- Driven gear between a servo motor and the hollow input of a robot's base reducer.
- Meshes with a hardened pinion of module 1.25, 28 teeth and 20 mm width, at 80 mm between axes. The pinion's teeth start 1 mm below the wheel's seat.
- Sits on the reducer's input sleeve: a 55 mm spigot, 5 mm high, and six M5 threads on a 67 mm circle. A fixed 45 mm cable tube passes through the middle.
- Room: a greased chamber 156 mm across, with 22 mm of height above the sleeve's seat.
- Torque at the wheel: 15 N m rated, 38 N m peak, in both directions, at up to 1,085 rpm.
- Play in the teeth shows at the end of a long arm, but cost counts too.
- 400 a year.

An 80 mm centre distance with 28 teeth of module 1.25 leaves 100 teeth for the wheel. At peak the teeth carry 38 / 0.0625 = 608 N. Over 18 mm of width and a module of 1.25 that is 27 N/mm² before the form factor, roughly 70 MPa with it. Strength is easy, so wear under constant reversing decides the material: 16MnCr5, case hardened.

The blank is turned from hollow bar, then drilled and hobbed while soft. After hardening only the bore and the seat are ground, because they set how true the wheel runs. The teeth are left as hardened to save cost, and are cut 0.1 mm thin to allow for distortion.

The 18 mm width lies within the pinion's 20. A recess of 104 mm leaves a 10 mm web and sinks the heads of the six M5 screws inside the wheel. A rim of about 9 mm stays under the teeth. The recess has a 1.2 mm radius at its foot against cracks in the quench.

CAD program (CadQuery, mm):

```python
"""J1 wheel."""

import math
import cadquery as cq

LEAD_IN = 0.5  # chamfer of bores and spigots
M5_CLEAR = 5.5
MODULE = 1.25
WHEEL_TEETH = 100
BACKLASH = 0.1
WHEEL_W = 18
WHEEL_WEB = 10
WHEEL_BORE = 55
WHEEL_RECESS = 104
WHEEL_BOLTS_PCD = 67  # a bolt circle
WHEEL_BOLTS_N = 6
WHEEL_FILLET = 1.2  # against cracks in the quench


def spur_outline(sketch, teeth):
    """Involute teeth, 20 degrees, with a tooth on +x."""
    pitch_r = MODULE * teeth / 2
    base_r, tip_r, root_r = pitch_r * math.cos(math.radians(20)), pitch_r + MODULE, pitch_r - 1.25 * MODULE

    def involute(at):
        a = math.acos(min(base_r / at, 1))
        return math.tan(a) - a

    def flank(r, side, tooth, wider=0.0):
        half = (math.pi * MODULE / 2 - BACKLASH) / (2 * pitch_r) + involute(pitch_r) - involute(r) + wider / r
        turn = 2 * math.pi * tooth / teeth + side * half
        return r * math.cos(turn), r * math.sin(turn)

    toe_r, toe = root_r + 0.3 * MODULE, 0.22 * MODULE
    sketch = sketch.moveTo(*flank(root_r, -1, 0, toe))
    for k in range(teeth):
        middle = 2 * math.pi * k / teeth
        sketch = (
            sketch.lineTo(*flank(toe_r, -1, k))
            .threePointArc(flank(pitch_r, -1, k), flank(tip_r, -1, k))
            .threePointArc((tip_r * math.cos(middle), tip_r * math.sin(middle)), flank(tip_r, 1, k))
            .threePointArc(flank(pitch_r, 1, k), flank(toe_r, 1, k))
            .lineTo(*flank(root_r, 1, k, toe))
        )
        if k < teeth - 1:
            sketch = sketch.lineTo(*flank(root_r, -1, k + 1, toe))
    return sketch.close()


tip_r = MODULE * (WHEEL_TEETH + 2) / 2
bore_r = WHEEL_BORE / 2
recess_r = WHEEL_RECESS / 2

blank = (
    cq.Workplane("XZ")
    .moveTo(bore_r + LEAD_IN, 0)
    .lineTo(tip_r - LEAD_IN, 0)
    .lineTo(tip_r, LEAD_IN)
    .lineTo(tip_r, WHEEL_W - LEAD_IN)
    .lineTo(tip_r - LEAD_IN, WHEEL_W)
    .lineTo(recess_r + LEAD_IN, WHEEL_W)
    .lineTo(recess_r, WHEEL_W - LEAD_IN)
    .lineTo(recess_r, WHEEL_WEB + WHEEL_FILLET)
    .tangentArcPoint((recess_r - WHEEL_FILLET, WHEEL_WEB), relative=False)
    .lineTo(bore_r + LEAD_IN, WHEEL_WEB)
    .lineTo(bore_r, WHEEL_WEB - LEAD_IN)
    .lineTo(bore_r, LEAD_IN)
    .close()
    .revolve(360, (0, 0, 0), (0, 1, 0))
)

# the gaps between the teeth
gaps = spur_outline(cq.Workplane("XY").circle(MODULE * (WHEEL_TEETH / 2 + 3)), WHEEL_TEETH).extrude(WHEEL_W)

bolt_holes = (
    cq.Workplane("XY")
    .polarArray(WHEEL_BOLTS_PCD / 2, 0, 360, WHEEL_BOLTS_N)
    .circle(M5_CLEAR / 2)
    .extrude(WHEEL_WEB)
)

result = blank.cut(gaps).cut(bolt_holes)
```
